On a cargo drone, each of two battery packs slides into a box from the rear, and a thin formed door closes behind them. One stop in the door keeps each pack from sliding back. Measure x from the box's centre line and depth from the rear face of its corner posts.

- The pack's back lies 44 ahead of that face and spans x = 3 to 129. A pull strap, 20 wide, runs down its middle at x = 66.
- The pack's side guide stands at x = 129.5 and flares out to 139 near the posts.
- The door's floor lies 28.8 behind the face, inside. Its side wall stands at x = 132.9 at the face and leans inward by 5 degrees.
- The stop stays with the door when that is pulled straight off.
- Load: 3.66 kg at 2.1 g, so 75 N.
- Needed: 120 a year.

The stop has to bridge about 73 mm from the door's floor to the pack, beside the strap and inside the guide. It bears on the outer part of the pack's back, from x = 105 to 127, and ends 2.5 mm short of it, with its pad at z = -41.5. The 0.5 mm that the pack has to its side guide would be too little here for the door to close every time: the glue under the stop can take 0.2 mm, the print 0.3, the formed door 0.5 and the pack's length 1, so 2 mm in all, and the stop could be 1.5 mm too long. With 2.5 mm, 0.5 is left at worst. In return, a pack of nominal length can slide back 2.5 mm before the stop holds it.

It is bonded into the door's corner. Its outer edge follows the 5 degree wall with a 0.2 mm glue gap, and a chamfer clears the rounded corner at the floor. Glue on floor and wall needs no screw through the thin door.

The load is small. A rim 1.4 thick and 20 wide with a 1.4 web across its middle has about 83 mm² at the pad, so 75 N gives 0.9 MPa. A solid block would only add weight.

The tapered open section prints in PA12 powder without supports, and 120 a year wouldn't pay for a mould.

The model, in CadQuery:

```python
"""Door stop. Bonded in the corner between the door's floor and side wall, with its middle 20 below the door's; it reaches forward to the back of a pack.

x runs out from the box's centre line, z rearward from the rear face of the posts.
"""

import math
import cadquery as cq


def tan(angle):
    return math.tan(math.radians(angle))


COVER_WALL = 1.2
BOX_Y = 140
BOX_PANEL = 1
PACK_SIZE = (126, 190, 75)
DOOR_STOP_PLAY = 2.5  # glue, print, door and pack can take up 2 of it
DOOR_SIZE, DOOR_DEPTH, DOOR_DRAFT = (268, 111), 30, 5
DOOR_STOP_X = (105, 127)
DOOR_STOP_H = 20


def door_wall(z):
    """The outside of the door's side wall, so far out from the posts."""
    return DOOR_SIZE[0] / 2 - (z - COVER_WALL) * tan(DOOR_DRAFT)


(inner, outer), pad, floor, gap = DOOR_STOP_X, PACK_SIZE[1] / 2 + DOOR_STOP_PLAY + BOX_PANEL - BOX_Y, DOOR_DEPTH - COVER_WALL, COVER_WALL + 0.2
plan = [(inner, pad), (outer, pad), (door_wall(0) - gap, 0), (door_wall(floor - 4) - gap, floor - 4), (outer, floor), (inner, floor)]

stop = cq.Workplane("XZ").polyline(plan).close().extrude(DOOR_STOP_H / 2, both=True)
hollow = cq.Workplane("XZ").polyline(plan).close().offset2D(-1.4).extrude(DOOR_STOP_H, both=True)
web = cq.Workplane("XZ").polyline(plan).close().extrude(0.7, both=True)

result = stop.cut(hollow).union(web)
```
